The battery bay of a cargo drone closes with a thin laminate door 2 mm thick, and this stiffener behind it keeps two 12.5 kg packs in place, even when the aircraft stands on its nose and their whole weight, 245 N, presses on foam pads 248 mm above the floor. From the middle of the door's foot, M4 screws come through the door at 22 mm height and ±34 and ±100 mm; at 283 mm a fixed rail has two studs at ±60 mm (shoulder 7, head 11) and two threads at ±80 mm for captive screws, whose retainers need 8 mm holes, and tabs at ±70 mm hold the door's foot. The roof, from 289 to 292 mm, has notches 48 mm wide at ±70 mm for the stiffener. Only 4.5 mm lies between door and packs, the door may be lifted 8 mm to hang it, it must stay on the studs with both screws out, and 200 are needed a year.

The push has to go to the floor tabs and the rail, so two uprights stand at ±70 mm, in line with the tabs. The pads press on the door, which bows until the packs have moved 0.5 mm and rest on the uprights. Reckoned at the pads' height of 248 mm, each upright then takes 123 N between supports at the floor and at 283 mm; a pack's flat face bears nearer to the supports, so this is on the safe side. That bends it with 123 x 248 x 35 / 283 = 3.8 N m. At 14 x 4 mm the stress is about 100 MPa, and 6061 yields at 240.

The 4 mm thickness just fits the gap. The whole shape is flat, so it is laser-cut from sheet in one piece: a foot bar of 220 x 14 mm for the four tapped M4 holes, and heads of 40 x 28 mm on the uprights.

Each head has a keyhole. Its 11.5 mm opening passes the stud's head, and when the door drops 8 mm a 7.5 mm slot closes round the shoulder. The door then hangs by itself. Beside each keyhole is the 8 mm seat for the screw's retainer.

CAD program (CadQuery, mm):

```python
"""Door bar. A bar along the door's foot, with two uprights that take the packs' push to the floor and to the rail. It hangs on the rail's studs even if both screws are out. Drawn lying flat: x runs from the door's middle, and y is the height above the floor."""

import cadquery as cq

CAGE_H = 289
ROOF_T = 3
DOOR_TAB_X = 70
BAR = 12
DOOR_SCREW_X = 80
DOOR_GAP = 1
FOOT_SCREW_X, FOOT_SCREW_Z = (34, 100, 168), 22  # the door's foot screws, on each side of its middle; the third place isn't used in this bar
DOOR_BAR = (220, 14, 4)
DOOR_HEAD, DOOR_LIFT, DOOR_STUD_X = (40, 28), 8, 60  # the bar's two uprights end in heads, whose keyholes drop over studs in the rail
STUD_SHOULDER = (7, 6.2)
STUD_HEAD = (11, 2.7)
KEYHOLE_PLAY = 0.5
RETAINER_D = 8
RAIL_Z = CAGE_H - BAR / 2
SIDES = (1, -1)
DOOR_SCREWS, DOOR_STUDS = ([(s * x, RAIL_Z) for s in SIDES] for x in (DOOR_SCREW_X, DOOR_STUD_X))
FOOT_SCREWS = [(s * x, FOOT_SCREW_Z) for x in FOOT_SCREW_X[:2] for s in SIDES]

length, width, thickness = DOOR_BAR
low, high, top = FOOT_SCREW_Z - width / 2, FOOT_SCREW_Z + width / 2, CAGE_H + ROOF_T
inner, outer, neck = DOOR_TAB_X - width / 2, DOOR_TAB_X + width / 2, top - DOOR_HEAD[1]
near, far = DOOR_TAB_X - DOOR_HEAD[0] / 2, DOOR_TAB_X + DOOR_HEAD[0] / 2

# the upright's inside corners, at the bar and at the head
bends = cq.selectors.BoxSelector((inner - 1, high - 1, 1), (outer + 1, neck + 1, thickness - 1))

# one half, then its image across x = 0
bar = (
    cq.Workplane("XY")
    .polyline([(0, low), (inner, low), (inner, DOOR_GAP), (outer, DOOR_GAP), (outer, low), (length / 2, low), (length / 2, high), (outer, high),
               (outer, neck), (far, neck), (far, top), (near, top), (near, neck), (inner, neck), (inner, high), (0, high)])
    .close()
    .extrude(thickness)
    .edges(cq.StringSyntaxSelector("|Z and (not <X)") - bends)
    .fillet(3)
    .edges(bends)
    .fillet(6)
    .mirror("YZ", union=True)
)

# screw holes and keyholes
bar = (
    bar.faces(">Z")
    .workplane(origin=(0, 0, 0))
    .pushPoints(FOOT_SCREWS)
    .hole(4)
    .pushPoints(DOOR_SCREWS)
    .hole(RETAINER_D)
    .pushPoints([(x, z - DOOR_LIFT) for x, z in DOOR_STUDS])
    .hole(STUD_HEAD[0] + KEYHOLE_PLAY)
    .pushPoints([(x, z - DOOR_LIFT / 2) for x, z in DOOR_STUDS])
    .slot2D(DOOR_LIFT + STUD_SHOULDER[0] + KEYHOLE_PLAY, STUD_SHOULDER[0] + KEYHOLE_PLAY, 90)
    .cutThruAll()
)

result = bar
```
